At the rear end of a flat, welded vacuum valve body, a removable cover closes the opening through which the gate pack is serviced; this part gives the cover its seat. The body's inside there is 260 mm wide and 24 mm high, with a raised field above and below that is 245 mm wide at its foot, 9 mm high and has flanks 30° off upright. The field's outer faces lie 25 mm from the middle plane. The cover's seal runs on a rounded rectangle of 282 x 56 mm with 20 mm corners, in a groove 4.6 mm wide, and needs a flat metal stop on both sides. The inside goes from high vacuum to 1 bar above the air outside, at up to 150 °C. Welding heat must not leave the seat warped. We build 600 a year.

A plain plate does this job: 304, laser cut with its mouth and holes, and welded to the body's end. I start from 8 mm plate and face it to 5.8 mm after welding, which takes out the distortion.

- **Mouth:** it follows the body's inside, 260 mm wide and 42 mm high over both fields, so the pack meets no step.
- **Seal land:** the mouth's edge lies 21 mm from the middle and the groove's inner edge 25.7 mm, which leaves 4.7 mm of metal contact inside the seal.
- **Bolts:** eight 9 mm holes for M8 stand at ±46 and ±138 mm across and ±41 mm in height. They are 6.2 mm outside the groove, so they need no sealing. An M8 nut behind the plate stays about 8 mm clear of the body wall, which leaves room for the weld.
- **Outline:** 300 x 104 mm with 8 mm corners leaves at least 6.5 mm outside each hole.

The model, in CadQuery:

```python
"""Bonnet flange."""

from math import radians, tan
import cadquery as cq

WIDTH = 268
WALL_Z = 16
SHEET = 4  # the body's wall, which sags 0.7 under vacuum
INNER_Z = WALL_Z - SHEET
FIELD_W = 250
FIELD_H = 9
FIELD_FLANK = 30
CREST_R = 8
RIM_WEB = 4
BONNET_W, BONNET_H, BONNET_T, BONNET_R = 300, 104, 5.8, 8
BONNET_HOLES = [(x, z) for x in (-138, -46, 46, 138) for z in (-41, 41)]


def bonnet_plate():
    return (
        cq.Workplane("XY")
        .box(BONNET_W, BONNET_H, BONNET_T, centered=(True, True, False))
        .edges("|Z")
        .fillet(BONNET_R)
        .faces(">Z")
        .workplane()
        .pushPoints(BONNET_HOLES)
        .hole(2 * 4.5)
    )


rim_x = WIDTH / 2 - RIM_WEB
foot_x = FIELD_W / 2 - SHEET * tan(radians(FIELD_FLANK))
crest_x = foot_x - FIELD_H * tan(radians(FIELD_FLANK))
crest_y = INNER_Z + FIELD_H

mouth = (
    cq.Workplane("XY")
    .polyline([
        (rim_x, -INNER_Z),
        (rim_x, INNER_Z),
        (foot_x, INNER_Z),
        (crest_x, crest_y),
        (-crest_x, crest_y),
        (-foot_x, INNER_Z),
        (-rim_x, INNER_Z),
        (-rim_x, -INNER_Z),
        (-foot_x, -INNER_Z),
        (-crest_x, -crest_y),
        (crest_x, -crest_y),
        (foot_x, -INNER_Z),
    ])
    .close()
    .extrude(BONNET_T)
    .edges("|Z")
    .edges(">Y or <Y")
    .fillet(CREST_R - SHEET)
)

flange = bonnet_plate().cut(mouth)

result = flange
```
